Four cables of 5 and 6 mm pass through a hollow gearbox into a robot's forearm. Something has to keep them off the fast inner shaft and keep gearbox grease off them.

Datum: the front face of the forearm's bulkhead; distances run back from it.

- The bulkhead is 10 mm thick with a 42 mm bore. The part turns with it, at up to 400°/s.
- The gearbox's inner shaft and gear, with a 29 mm bore, spin at up to 3,300 rpm from 11 to 75 mm back.
- A fixed lip seal for a 27 mm shaft sits from 87.5 to 94.5 mm back.
- A split rubber insert closes the front end round the cables.
- Fitted from the front. 300 a year.

This is a thin tube with a foot, so it is turned in one piece from 6061. Anodising gives the seal a hard track; the surface speed there is only about 0.1 m/s.

The seal and the spinning bore fix the outside at 27 mm, which leaves 1 mm all round inside the 29 mm bore. A 2 mm wall leaves a 23 mm bore for the four cables and their insert.

The tube hangs from one end, so its foot must hold it straight. An 8 mm long seat is pressed into the bulkhead's bore, 0.08 mm over size. A lip 46 mm wide and 2 mm thick stops it against the front face.

The whole part is 100 mm long and ends 98 mm behind the bulkhead's front face, just past the seal. That end is tapered so that it enters the lip without turning it over. The front mouth is chamfered by 2 mm, and the insert holds the cables clear of it. At the back mouth they twist and rub as the forearm turns, and the corners of a 0.5 mm chamfer could chafe them. So that inner edge has a radius of 1 mm, polished before anodising; the tapered end has 1.1 mm of wall for it.

The model, in build123d:

```python
"""Cable guide."""

from build123d import *

PRESS = 0.04
GUIDE_SEAL = (27, 37, 7)
NECK_BORE = 42
MOUTH_ROUND = 1  # radius of the back mouth's inner edge, where the cables rub; polished before anodising
GUIDE_D, GUIDE_BORE, GUIDE_L, GUIDE_SEAT, GUIDE_LIP = GUIDE_SEAL[0], 23, 100, 8, (46, 2)  # outside, bore, length, length of the seat, and the lip's diameter and thickness


def revolved(*sides):
    """Inside a BuildPart: a ring or a shaft from corners (r, z), up the outside and down the bore."""
    with BuildSketch(Plane.XZ) as half:
        Polygon(*(corner for side in sides for corner in side), align=None)
    return revolve(half.sketch, Axis.Z)


def guide_profile():
    """Outside and bore. z = 0 is the front of the lip, 2 mm in front of the bulkhead's face; z runs back through the gearbox."""
    r, bore, tight, (lip, h), c = GUIDE_D / 2, GUIDE_BORE / 2, NECK_BORE / 2 + PRESS, GUIDE_LIP, 0.5
    return ([(lip / 2, 0), (lip / 2, h), (tight, h), (tight, h + GUIDE_SEAT - c), (tight - c, h + GUIDE_SEAT), (r, h + GUIDE_SEAT),
             (r, GUIDE_L - 2.5), (r - 0.9, GUIDE_L)],
            [(bore, GUIDE_L), (bore, 2), (bore + 2, 0)])


with BuildPart() as guide:
    revolved(*guide_profile())
    fillet(min(guide.edges().filter_by(GeomType.CIRCLE).group_by(Axis.Z)[-1], key=lambda e: e.radius), MOUTH_ROUND)

result = guide.part
```
